- Closes the back of a robot's base and carries its connections. 400 a year; coolant splashes it.
- Datum: centreline and floor, as (across, height) in mm.
- Base face: about 176 wide, heights 2 to 219. Eight M4 threads at (±79, 10), (±79, 110), (±79, 212), (0, 10), (0, 212). A soft gasket lies in a recess 150 × 190 about (0, 111).
- Main socket: insert 77 × 34 at (0, 51), four M4 screws at (±51.5, 51 ±16).
- Four air unions, M12 × 1, at (-48 and -24, 97 and 123); signal plug, M16 × 1, at (52, 110). Both have hexagons that seat outside.
- Two AA cells lie behind it at heights 161 and 180 and are changed from outside. Their lid has M3 screws at (±38, 170 ±17); their board hangs on M3 posts at (±52, 170 ±17).
- Earth screw, M4, at (60, 84).

This is a flat panel full of holes, so it is laser cut from 5052 aluminium sheet, tapped in a jig and anodised. No bend or milled face is needed.

The thickness is 4 mm because the fittings screw straight into the plate: an M12 × 1 union then has four turns and needs no nut inside. The M4 and M3 threads get more.

The outline is 174 × 216 mm with 5 mm corners, just inside the base's face. The eight 4.5 mm screw holes lie outside the gasket's recess, so the plate pulls down metal to metal and the screws don't leak into the base.

The socket window is 82 × 35 and clears the insert all round. The battery door is 64 × 42, enough to take out both cells, and stays inside the lid's screws. The board's posts get plain 3.4 mm holes, as their screws come from outside. The earth screw's place is kept free of anodising. All these holes lie inside the gasket and run through into the base, so their screws and fittings go in with sealant on the threads. The posts' plain holes have no thread to hold it, and need sealant under the screw heads too, or coolant gets in.

The model, in build123d:

```python
"""Connector plate."""

import math
from typing import NamedTuple
from build123d import *

def corners(u, v, centre=(0, 0)):
    return [(centre[0] + a * u, centre[1] + b * v) for a, b in ((1, 1), (-1, 1), (-1, -1), (1, -1))]


def moved(points, centre):
    return [(centre[0] + u, centre[1] + v, *rest) for u, v, *rest in points]


TOP = Plane.XY
UP = (Align.CENTER, Align.CENTER, Align.MIN)
PITCH = {3: 0.5, 4: 0.7, 5: 0.8, 6: 1, 8: 1.25, 10: 1.5}  # ISO metric coarse
CLEAR = {3: 3.4, 4: 4.5, 5: 5.5, 6: 6.6, 8: 9, 10: 11}  # ISO 273 medium
DRILL_POINT = math.tan(math.radians(20))  # of a 140 degree drill


def stand(side, points, height):
    return [side.location * Pos(u, v, height) for u, v in points]


class Pockets(NamedTuple):
    """Pockets, slots or notches with round corners, at places (u, v, turn)."""
    note: str
    side: Plane
    size: tuple
    radius: float
    top: float
    floor: float
    places: list

    def waste(self):
        with BuildSketch() as shape:
            with Locations(*(Location((u, v), turn) for u, v, turn in self.places)):
                SlotOverall(*self.size) if 2 * self.radius == self.size[1] else RectangleRounded(*self.size, self.radius)
        extrude(self.side.offset(self.floor) * shape.sketch, amount=self.top - self.floor + 0.2, dir=self.side.z_dir)


class Holes(NamedTuple):
    """Holes that are "drilled" or "reamed" (through, or blind with the drill's point), or "spot" faces."""
    note: str
    side: Plane
    points: list
    d: float
    top: float
    floor: float
    kind: str = "drilled"
    blind: bool = False

    def waste(self):
        with Locations(*stand(self.side, self.points, self.floor - (not self.blind and self.kind != "spot"))):
            Cylinder(self.d / 2, self.top - self.floor + 1.2, align=UP)
            if self.blind:
                Cone(self.d / 2, 0, self.d / 2 * DRILL_POINT, align=UP, rotation=(180, 0, 0))


class Tapped(NamedTuple):
    """Metric threads; a blind one is drilled three pitches deeper."""
    note: str
    side: Plane
    points: list
    d: int
    top: float
    depth: float
    blind: bool = True
    fine: float = 0

    @property
    def pitch(self):
        return self.fine or PITCH[self.d]

    def waste(self):
        r, core, deep = self.d / 2, (self.d - self.pitch) / 2, self.depth + 3 * self.pitch
        end = [(r, -self.depth), (core, -self.depth), (core, -deep), (0, -deep - core * DRILL_POINT)] if self.blind else [(r, -self.depth - 1), (0, -self.depth - 1)]
        hole = Solid.revolve(Face(Wire.make_polygon([(u, 0, h) for u, h in [(0, 0.2), (r, 0.2), *end]])), 360, Axis.Z)
        add([place * hole for place in stand(self.side, self.points, self.top)])


def machine(features):
    """Cuts the features from the part that is being built."""
    with BuildPart() as chips:
        for feature in features:
            feature.waste()
    add(chips.part, mode=Mode.SUBTRACT)


def spots(screws):
    return [screw[:2] for screw in screws]


BOX_HALF = 88
BOX_LOW = 2
BOX_TOP = 219
PANEL_SCREWS = [(y, z) for y in (-79, 79) for z in (10, 110, 212)] + [(0, 10), (0, 212)]
PANEL_MIDDLE = 111


class Plate(NamedTuple):
    """A flat piece: an outline of corners (x, y, radius), anticlockwise, and what is cut in it."""
    outline: list
    thick: float
    cuts: list

    def sketch(self):
        with BuildSketch() as shape:
            Polygon(*spots(self.outline), align=None)
            for x, y, radius in self.outline:
                fillet(shape.vertices().sort_by_distance((x, y, 0))[0], radius)
        return shape.sketch

    def make(self):
        with BuildPart() as part:
            extrude(self.sketch(), amount=self.thick)
            machine(self.cuts)
        return part.part


def oblong(size, radius, centre=(0, 0)):
    return [(u, v, radius) for u, v in corners(size[0] / 2, size[1] / 2, centre)]


PANEL, PANEL_SIZE = 4, (2 * BOX_HALF - 2, BOX_TOP - BOX_LOW - 1)  # x runs across the base from its centreline, y is the height above the floor
SOCKET_Z, SOCKET_SCREWS = 51, corners(51.5, 16)  # heavy-duty connector, size 16B
AIR_INLETS, USER_INLET, EARTH = [(-48, 123), (-24, 123), (-48, 97), (-24, 97)], (52, 110), (60, 84)  # across the plate
LID_Z = 170
DOOR = (64, 42)
LID_SCREWS, BOARD_POSTS = corners(38, 17, (0, LID_Z)), corners(52, 17, (0, LID_Z))


def window(note, size, radius, thick, at=(0, 0)):
    return Pockets(note, TOP, size, radius, thick, -0.5, [(*at, 0)])


def clear(note, points, screw, thick):
    return Holes(note, TOP, points, CLEAR[screw], thick, 0)


CONNECTOR_PLATE = Plate(oblong(PANEL_SIZE, 5, (0, PANEL_MIDDLE - 0.5)), PANEL, [
    window("main socket", (82, 35), 3, PANEL, (0, SOCKET_Z)), window("battery door", DOOR, 4, PANEL, (0, LID_Z)),
    clear("screws", PANEL_SCREWS, 4, PANEL), clear("board posts", BOARD_POSTS, 3, PANEL),
    Tapped("main socket and earth", TOP, moved(SOCKET_SCREWS, (0, SOCKET_Z)) + [EARTH], 4, PANEL, PANEL, False),
    Tapped("battery lid", TOP, LID_SCREWS, 3, PANEL, PANEL, False),
    Tapped("air inlets", TOP, AIR_INLETS, 12, PANEL, PANEL, False, 1), Tapped("user socket", TOP, [USER_INLET], 16, PANEL, PANEL, False, 1)])

result = CONNECTOR_PLATE.make()
```
